In a small servo, a potentiometer under the output gear reports the angle. This piece joins its shaft to the gear. Any play in it becomes play at the output.
- Gear: brass, with a blind slot on its axis, 5.5 long, 3.4 wide, 2.8 deep, with full round ends. The piece stays in it for good.
- Shaft: 3.0 mm, with two flats 1.47 ±0.02 apart, entering 2.5 mm deep along the same axis.
- The gear is pushed onto the shaft by hand, and must come off again for service.
- Torque: only the potentiometer's own drag.
- It is small and handled in bulk, 500,000 a year, so it should not matter which end goes in first.

Zero play on flats that vary by 0.04 mm calls for something springy. A plain slot would be loose on one shaft and too tight on the next. So in the gear the slot is 1.6 mm wide, and four small round ribs reach in to 1.39 mm. They pinch the blade by 0.06 to 0.10 mm over the shaft's whole tolerance and give a little as it enters.

Acetal suits this: it is springy and slides well on metal. It is moulded.

Outside, the piece is 3.49 mm wide and presses 0.09 mm tight into the gear's slot. The brass pushes the sides in, and the ribs with them. Ribs moulded 1.39 mm apart would close to about 1.30 mm and pinch the blade by 0.15 to 0.19 mm, about twice what is meant, and the gear would be harder to push on and pull off by hand. So the slot, its funnels and the gap between the ribs are each moulded 0.09 mm wider: 1.69 mm for the slot and 1.48 mm between the ribs, which close to 1.6 and 1.39 mm in the gear. Its round ends are cut flat at 4.7 mm, which leaves 0.4 mm free at each end, room for the gate's mark. Funnels 0.4 mm deep guide the blade in. They are on both faces and the piece is symmetrical, so either end may go first.

CAD program (CadQuery, mm):

```python
"""Potentiometer coupler. Alike at both ends: either may face the potentiometer."""

import cadquery as cq

LEAD_IN = 0.3
BREAK = 0.15
SLOT_W, SLOT_L, SLOT_DEPTH = 3.4, 5.5, 2.8  # for the coupler
COUPLER_GRIP, COUPLER_SLOT_W, COUPLER_SLOT_L, COUPLER_MOUTH = 0.09, 1.6, 3.1, 0.5  # slot width in the gear; it is moulded wider by the grip, which closes it
COUPLER_L = 4.7  # over two flats, which leave room for the gate's mark
PINCH, PINCH_R, PINCH_PITCH = 0.08, 0.4, 1.6
POT_FLATS = 1.47

coupler = (
    cq.Workplane("XY")
    .slot2D(SLOT_L + COUPLER_GRIP, SLOT_W + COUPLER_GRIP)
    .extrude(SLOT_DEPTH)
    .intersect(cq.Workplane("XY").rect(COUPLER_L, SLOT_L).extrude(SLOT_DEPTH))
    .faces("|Z")
    .edges()
    .chamfer(BREAK)
)

pinches = (
    cq.Workplane("XY")
    .rarray(PINCH_PITCH, POT_FLATS - PINCH + COUPLER_GRIP + 2 * PINCH_R, 2, 2)
    .circle(PINCH_R)
    .extrude(SLOT_DEPTH)
)
slot = (
    cq.Workplane("XY")
    .circle(COUPLER_SLOT_L / 2)
    .extrude(SLOT_DEPTH)
    .intersect(
        cq.Workplane("XY")
        .rect(COUPLER_SLOT_L, COUPLER_SLOT_W + COUPLER_GRIP)
        .extrude(SLOT_DEPTH)
    )
    .cut(pinches)
)

# funnels for the blade
mouth = (
    cq.Sketch()
    .rect(COUPLER_SLOT_L + LEAD_IN, COUPLER_SLOT_W + COUPLER_GRIP + LEAD_IN)
    .vertices()
    .fillet(0.6)
)
funnel = cq.Workplane("XY").placeSketch(mouth).extrude(COUPLER_MOUTH, taper=32)

result = (
    coupler.cut(slot)
    .cut(funnel)
    .cut(funnel.mirror("XY", (0, 0, SLOT_DEPTH / 2)))
)
```
